This piece closes the top of a robot's lift frame and guides the upper end of its ball screw. From the column's axis, y to the rear: the upright's top is 300 wide at y 138 to 158, with M8 threads at x ±95 and ±135 and two 6 mm dowels, 8 proud, at x ±50. Ribs have M8 threads at x ±117, y 183. The screw's 6004 bearing (42 x 12) sits at y 195 and must float 1 mm either way.

The column, 140 wide with its back at y 100, slides past. Two buffers with M8 studs hang at x ±115, y 90 and push up with 11 kN together in an overrun. Cabinet sheets rest 20 mm above the upright, on M6 at x ±111, y 217 and M4 at x 0, y 132 and 235. An electrical panel is steadied at its top by M6 at x ±45, y 238. We need 200 a year.

Two ears reach forward to y 68 on either side of the column and carry the buffers. The gap between them is 160 mm, which leaves 10 mm each side of the column. The plate fills the 20 mm between upright and cabinet top. The buffers push 58 mm ahead of the front screws, so the section there sees 11,000 x 58 = 638 N m. Less its holes it is 229 mm wide: about 42 MPa, easy for 6061.

The bearing seat is bored from below, 14 mm deep for a 12 mm bearing, which gives the float. A 37 mm hole above leaves a shoulder, and M6 threads at x ±27 take washers that keep the ring in.

One dowel enters a round hole and the other a slot that points at it, so their spacing can scatter. The plate is milled in two set-ups and anodised.

The model, in build123d:

```python
"""Head plate."""

import math
from build123d import *

def pairs(u, *heights):
    return [(side * u, v) for v in heights for side in (-1, 1)]


def rows(us, *heights):
    return [spot for u in us for spot in pairs(u, *heights)]


def shifted(spots, du=0, dv=0):
    return [(u + du, v + dv) for u, v in spots]


CENTRE = [(0, 0)]
PITCH = {3: 0.5, 4: 0.7, 5: 0.8, 6: 1, 8: 1.25, 10: 1.5, 16: 2}
TAP_DRILL = {3: 2.5, 4: 3.3, 5: 4.2, 6: 5, 8: 6.8, 10: 8.5, 16: 14}
CLEAR = {3: 3.4, 4: 4.5, 5: 5.5, 6: 6.6, 8: 9, 10: 11}
COUNTERBORE = {4: 7.5, 5: 9.5, 6: 11, 8: 14, 10: 17}
BEARING = {6001: (12, 17.1, 28, 8), 6004: (20, 27, 42, 12), 6805: (25, 28.8, 37, 7), 7004: (20, 29, 42, 12)}  # bore, inner ring, outside, width
SHORT_THREAD = 10
DRILL_POINT = 118
LEAD_IN = 0.5
DOWEL_D = 6
DOWEL_SLOT_W, DOWEL_SLOT_L, DOWEL_SLOT_DEPTH = DOWEL_D + 0.03, 9, 10  # for the second dowel of each pair
LIFT_BUFFER = (40, 40, 8)
TOP_SPOTS = pairs(111, 217)
FILLER_SPOT = (0, 235)
PANEL_Y = 367
PANEL_TOP_SPOTS = pairs(45, -129)
FRAME_T = 20
UPRIGHT_W = 300
UPRIGHT_Y = 138
RIB_X = 117
RIB_HEAD_Y = 25
UPRIGHT_FOOT_X, UPRIGHT_HEAD_X, HEAD_DOWEL_X = (25, 70, RIB_X), (95, 135), 50
SCREW_Y = 195
HEAD_PLATE_W, HEAD_PLATE_Y, HEAD_EAR_W, HEAD_EAR_Y, HEAD_PLATE_T = UPRIGHT_W, (112, 250), 70, 68, 20
UPRIGHT_BACK = UPRIGHT_Y + FRAME_T
HEAD_SHOULDER, HEAD_FLOAT = 37, 1  # the bearing floats either way, for the frame's tolerance and the screw's warming
HEAD_SEAT_DEPTH = BEARING[6004][3] + 2 * HEAD_FLOAT
RETAINER_SPOTS = pairs(27, SCREW_Y)
UPPER_BUFFER_SPOTS = pairs(115, 90)
BELLOWS_FOOT_SPOTS = pairs(104, 0) + [(0, 132)]


def top(z, spots=CENTRE):
    return [Pos(x, y, z) for x, y in spots]


def bottom(z, spots=CENTRE):
    return [Pos(x, y, z) * Rot(180, 0, 0) for x, y in spots]


def on(frames, places):
    return [frame * place for frame in (frames if isinstance(frames, list) else [frames]) for place in places]


CUT = Mode.SUBTRACT
STANDING, HANGING = (Align.CENTER, Align.CENTER, Align.MIN), (Align.CENTER, Align.CENTER, Align.MAX)


def prism(plane, outline, depth, radius=0, mode=Mode.ADD):
    with BuildSketch(plane) as section:
        Polygon(*outline, align=None)
        if radius:
            fillet(section.vertices(), radius)
    extrude(section.sketch, depth, dir=plane.z_dir, mode=mode)


def mirrored(half):
    """An outline from its right half."""
    return half + [(-u, v) for u, v in reversed(half)]


def slot(places, travel, width, depth, angle=0):
    with BuildSketch(*places) as section:
        SlotCenterToCenter(travel, width, rotation=angle)
    extrude(section.sketch, -depth, mode=CUT)


def hole(places, d, depth):
    with Locations(*places):
        Cylinder(d / 2, depth, align=HANGING, mode=CUT)


def seat(places, d, depth):
    """A bore with a lead-in."""
    hole(places, d, depth)
    with Locations(*places):
        Cone(d / 2, d / 2 + LEAD_IN, LEAD_IN, align=HANGING, mode=CUT)


def counterbore(places, size, depth):
    hole(places, CLEAR[size], depth)
    hole(places, COUNTERBORE[size], sunk(size))


def sunk(size):
    return size + 0.5


def blind_thread(places, size, depth):
    """Tapped to depth, and drilled three pitches further."""
    blind_hole(places, size, depth, TAP_DRILL[size], depth + 3 * PITCH[size])


def blind_hole(places, d, depth, core, drilled):
    hole(places, d, depth)
    hole(places, core, drilled)
    with Locations(*on(places, bottom(-drilled))):
        Cone(core / 2, 0, core / 2 / math.tan(math.radians(DRILL_POINT / 2)), align=STANDING, mode=CUT)


def dowel_slot(places, depth=DOWEL_SLOT_DEPTH, angle=0):
    """Points at the pair's round hole: it keeps the piece from turning, and takes up the scatter of the dowels' distance."""
    slot(places, DOWEL_SLOT_L - DOWEL_SLOT_W, DOWEL_SLOT_W, depth, angle)


FILLER_SPOTS = BELLOWS_FOOT_SPOTS[2:] + [FILLER_SPOT]
UPRIGHT_FOOT_SPOTS, UPRIGHT_HEAD_SPOTS, UPRIGHT_DOWELS = (rows(xs, FRAME_T / 2) for xs in (UPRIGHT_FOOT_X, UPRIGHT_HEAD_X, [HEAD_DOWEL_X]))
HEAD_PLATE_SPOTS = TOP_SPOTS + RETAINER_SPOTS + shifted(PANEL_TOP_SPOTS, 0, PANEL_Y)
HEAD_FRAME_SPOTS = shifted(UPRIGHT_HEAD_SPOTS, 0, UPRIGHT_Y) + pairs(RIB_X, UPRIGHT_BACK + RIB_HEAD_Y)
HEAD_DOWELS = shifted(UPRIGHT_DOWELS, 0, UPRIGHT_Y)

side, ear = HEAD_PLATE_W / 2, HEAD_PLATE_W / 2 - HEAD_EAR_W
with BuildPart() as piece:
    prism(Plane.XY, mirrored([(ear, HEAD_PLATE_Y[0]), (ear, HEAD_EAR_Y), (side, HEAD_EAR_Y), (side, HEAD_PLATE_Y[1])]), HEAD_PLATE_T, 8)
    seat(bottom(0, [(0, SCREW_Y)]), BEARING[6004][2], HEAD_SEAT_DEPTH)
    hole(top(HEAD_PLATE_T, [(0, SCREW_Y)]), HEAD_SHOULDER, HEAD_PLATE_T)
    counterbore(top(HEAD_PLATE_T, HEAD_FRAME_SPOTS), 8, HEAD_PLATE_T)
    hole(top(HEAD_PLATE_T, HEAD_DOWELS[:1]), DOWEL_D, HEAD_PLATE_T)
    dowel_slot(bottom(0, HEAD_DOWELS[1:]))
    hole(top(HEAD_PLATE_T, UPPER_BUFFER_SPOTS), LIFT_BUFFER[2], HEAD_PLATE_T)
    blind_thread(top(HEAD_PLATE_T, FILLER_SPOTS), 4, SHORT_THREAD)
    hole(top(HEAD_PLATE_T, HEAD_PLATE_SPOTS), 6, HEAD_PLATE_T)

result = piece.part
```
